This is the small roller under the nose of a robot vacuum cleaner. It trails in a swivelling cup and carries the front of the robot over hard floors and rugs. Datum: middle of the axle; mm.
- Axle: steel, diameter 3, fixed in the cup, 10 above the floor.
- The cup's cheeks stand 18.8 apart, and its roof is 11.2 above the axle.
- Load 3.5 N in running, and up to 30 N when the nose comes down from a sill.
- Travels at 0.25 m/s, without lubrication, in dust and hair.
- Must swivel easily, without scuffing or marking the floor.
- 100,000 a year.

Nylon runs dry on a steel axle and stands up to grit, so the roller needs no bush. At 0.25 m/s it turns four times a second, and the axle slides at only 0.04 m/s.

The outside is a barrel: 20 mm across at the middle and 16 mm at the ends, over a width of 18 mm. On a hard floor only the crown touches, so the roller turns about its contact when the cup swivels, instead of scrubbing along its whole width.

A solid roller would shrink unevenly, so I core it from both ends. A 2 mm web at the middle joins the rim to a hub of about 6.5 mm, right under the crown where the load comes in.

The bore is 3.15 mm at the middle and opens to 3.33 mm at each end, so both core pins draw out freely. The two mould halves part at the crown.

The part in FreeCAD (millimetres):

```python
"""Caster roller."""

import FreeCAD as App
import Part
from FreeCAD import Vector

CASTER_ROLLER = (20, 18)
CASTER_AXLE = (3, 24)

(d, w), bore = CASTER_ROLLER, CASTER_AXLE[0] + 0.15

tread = Part.Arc(Vector(d / 2 - 2, 0, -w / 2), Vector(d / 2, 0, 0), Vector(d / 2 - 2, 0, w / 2)).toShape()
points = [(d / 2 - 2, w / 2), (d / 2 - 3.2, w / 2), (d / 2 - 3.4, 1), (3.4, 1), (3.2, w / 2), (bore / 2 + 0.09, w / 2), (bore / 2, 0),
          (bore / 2 + 0.09, -w / 2), (3.2, -w / 2), (3.4, -1), (d / 2 - 3.4, -1), (d / 2 - 3.2, -w / 2), (d / 2 - 2, -w / 2)]
outline = Part.makePolygon([Vector(x, 0, z) for x, z in points])
profile = Part.Face(Part.Wire([tread] + outline.Edges))
roller = profile.revolve(Vector(0, 0, 0), Vector(0, 0, 1), 360)

result = roller
Part.show(result)
```
